Design the plate that closes the end of a cover channel on a cleanroom robot's track, where rails and cables would otherwise lie open. Measured from the track's centre line and the floor, the channel's outer wall stands at 583 mm, its roof at 363 mm, and its inner lip at 255 mm, reaching down to 280 mm. The track's sleepers end the opening at 100 mm height, and the girder to be hidden begins at 296.9 mm. M5 threads wait at 568.8 mm, 130 and 328 mm high, and at 335 mm, 187.3 mm high, all in one upright plane. The plate sees wiping and light knocks only. Yearly need: 160.

Nothing loads this plate, so it only has to follow the channel's section and stay clean when wiped. I cut it flat from 1.52 mm stainless 304 and polish it; there is no coating to chip.

The outline runs flush with the channel's wall and roof. At the inner side it has a step: above 280 mm it reaches in to 255 mm to cover the lip, and below that it stops at 283 mm, which still hides the girder's end by 14 mm. Corners have a 3 mm radius. Left square, the cut edges of thin stainless can slice a glove or the hand that wipes along them. So a 0.25 mm edge break runs all round the outline, on both faces since the plate is used either way over.

Three 5.5 mm holes meet the M5 threads. Two lie along the outer wall and one over the girder, so the plate is held on both sides. It has no bends, so one flat part fits either hand of the channel when turned over.

CAD program (OpenSCAD, mm):

```openscad
// End plate.

$fn = 96;
eps = 0.01;

CLEARANCE_5 = 5.5;
SKIN = 1.52;
EDGE_BREAK = 0.25;  // cut edges that a hand meets are broken
SLEEPER_TOP = 100;
POST_X_SIZE = 25.4;
GIRDER_SIZE = 76.2;
GIRDER_X = 335;
GIRDER_CROWN = SLEEPER_TOP + GIRDER_SIZE;
END_BAR_THICK = 22.225;
COVER_LIP_X = 255;
COVER_INNER_X = 283;
COVER_OUTER_X = 583;
COVER_TOP = 363;
COVER_LIP_Z = 280;
POST_X = COVER_OUTER_X - SKIN - POST_X_SIZE / 2;
END_PLATE_SCREWS = [
    [POST_X, 130],
    [POST_X, 328],
    [GIRDER_X, GIRDER_CROWN + END_BAR_THICK / 2]
];
CORNER_RADIUS = 3;

// Each corner: x, z, start angle of its arc, turn (negative at the inner corner)
outline = [
    [COVER_INNER_X, SLEEPER_TOP, 180, 90],
    [COVER_OUTER_X, SLEEPER_TOP, 270, 90],
    [COVER_OUTER_X, COVER_TOP, 0, 90],
    [COVER_LIP_X, COVER_TOP, 90, 90],
    [COVER_LIP_X, COVER_LIP_Z, 180, 90],
    [COVER_INNER_X, COVER_LIP_Z, 90, -90]
];

function direction(a) = [cos(a), sin(a)];

// The rounded outline, drawn in by inset, at height h
function ring(inset, h) = [
    for (c = outline)
        let (
            centre = [c[0], c[1]]
                - CORNER_RADIUS * (direction(c[2]) + direction(c[2] + c[3])),
            r = CORNER_RADIUS - sign(c[3]) * inset,
            steps = $fn / 4
        )
        for (i = [0 : steps])
            let (p = centre + r * direction(c[2] + c[3] * i / steps))
            [p[0], p[1], h]
];

// A solid through rings of equally many points, from the bottom up
module skin_rings(rings) {
    n = len(rings[0]);
    top = (len(rings) - 1) * n;
    polyhedron(
        points = [for (r = rings) for (p = r) p],
        faces = concat(
            [[for (i = [0 : n - 1]) i]],
            [[for (i = [n - 1 : -1 : 0]) top + i]],
            [
                for (k = [0 : len(rings) - 2], i = [0 : n - 1])
                    let (a = k * n + i, b = k * n + (i + 1) % n)
                    each [[a, a + n, b + n], [a, b + n, b]]
            ]
        )
    );
}

module plate() {
    // the outline, on both faces
    skin_rings([
        ring(EDGE_BREAK, -SKIN / 2),
        ring(0, -SKIN / 2 + EDGE_BREAK),
        ring(0, SKIN / 2 - EDGE_BREAK),
        ring(EDGE_BREAK, SKIN / 2)
    ]);
}

module holes(d, depth, points) {
    for (p = points)
        translate([p[0], p[1], 0])
            cylinder(d = d, h = depth + 2 * eps, center = true);
}

rotate([90, 0, 0])
    difference() {
        plate();
        holes(CLEARANCE_5, SKIN, END_PLATE_SCREWS);
    }
```
